Wanted: one blade of a two-blade folding propeller that turns anticlockwise, seen from above.

Distances count from the rotor axis. The blade swings by hand on a 6 mm steel bush at 32 mm, and spinning pulls it straight. Hub and top plate end in a radius of 11 mm round the bush. They leave 5.8 mm between them, of which two 18 mm washers take 0.5 each and spring play takes 0.3. The opposite blade has its bush at 32 mm on the other side, and both fold to the same side, next to each other.

At 4,800 rpm the two blades should lift 46 N together; the motor gives 1.25 N m at most. The next rotor's axis is 600 mm away, with a propeller of equal size. Rain, grit, -20 to 60 °C. We need 1,200 a year, and blades are paired by weight.

Lift at low power calls for the largest disc that fits. The tip's corner reaches 291.3 mm, so two neighbouring propellers pass about 17 mm apart. I estimate 1.06 N m for 46 N, inside the motor's peak; a thrust stand must confirm it.

The twisted, cambered shape is the same on every blade, so it is injection moulded, in PA6-GF30 for stiffness. Chord grows to 55.5 mm at radius 88 and falls to 17 at the tip, where the speed is highest. Pitch is 11 degrees through the middle and 8.5 at the tip. Thickness falls from 3.8 to 1.6 mm, which keeps mass inboard.

The root is a flat tongue, 22 mm wide and 4.5 thick, which fills the room between the washers. Its 6.2 mm hole turns on the bush. A blade of about 28 g, centred 118 mm out, pulls with some 830 N at full speed: 31 MPa on the hole's wall and 12 MPa in the section beside it. Bending under lift is still to be tested.

The model, in CadQuery:

```python
"""Propeller blade CCW.

The origin lies on the bush's axis, 32 mm out from the rotor axis, at half the root's thickness.
X runs out to the tip, Y toward the leading edge and Z up. The radii in BLADE_ROWS count from the rotor axis.
"""

import math
import cadquery as cq

HUB_W = 22
PIVOT_R = 32
ROOT_T, ROOT_LENGTH = 4.5, 18
BUSH_D = 6
BLADE_EDGE = 0.6
BLADE_CAMBER = 0.03
BLADE_ROWS = [  # radius, leading edge, trailing edge, height of the leading edge, pitch angle, thickness
    (44, 9.5, -9.5, 0, 0, 3), (51, 13, -12.5, 0.2, 2, 3.2), (58, 15.5, -19, 0.5, 5, 3.4), (66, 16.5, -29.5, 0.7, 7, 3.6),
    (75, 16.5, -37, 0.7, 8.5, 3.8), (88, 16, -39.5, 0.5, 9.5, 3.8), (104, 16, -36, 0.1, 10.5, 3.6), (122, 15.5, -29, -0.4, 11, 3.3),
    (145, 15, -21, -1, 11, 3), (172, 14.5, -13.5, -1.6, 11, 2.6), (200, 14, -8.5, -2.1, 11, 2.3), (230, 14, -5.5, -2.4, 10.5, 2),
    (260, 13.5, -4.5, -2.6, 9.5, 1.8), (291, 13, -4, -2.8, 8.5, 1.6)]  # 46 N at 4,800 rpm, for 1.06 N m


def blade_line(row, side):
    """Points along the chord of one row: its upper face (side 1), its mean line (0) or its lower face (-1)."""
    radius, lead, trail, height, pitch, thick = row
    chord, points = lead - trail, []
    for u in (0, 0.03, 0.1, 0.25, 0.5, 0.75, 1):
        mean = height - u * chord * math.tan(math.radians(pitch)) + 4 * BLADE_CAMBER * min(pitch / 10, 1) * chord * u * (1 - u)
        half = BLADE_EDGE / 2 + (thick - BLADE_EDGE) * 1.3 * math.sqrt(u) * (1 - u)
        points.append(cq.Vector(radius - PIVOT_R, lead - u * chord, mean + side * half))
    return points


def chord_curve(points):
    return cq.Edge.makeSpline(points, parameters=[0, 0.12, 0.25, 0.42, 0.64, 0.83, 1])


sections = []
for row in BLADE_ROWS:
    upper, lower = blade_line(row, 1), blade_line(row, -1)
    sections.append(cq.Wire.assembleEdges([
        chord_curve(upper), cq.Edge.makeLine(upper[-1], lower[-1]),
        chord_curve(lower), cq.Edge.makeLine(lower[0], upper[0])]))

blade = (
    cq.Workplane("XY")
    .moveTo(ROOT_LENGTH / 2, 0)
    .slot2D(ROOT_LENGTH + HUB_W, HUB_W)
    .extrude(ROOT_T / 2, both=True)
    .union(cq.Workplane(obj=cq.Solid.makeLoft(sections)))
    .cut(cq.Workplane("XY").circle((BUSH_D + 0.2) / 2).extrude(ROOT_T, both=True))
)

result = blade
```
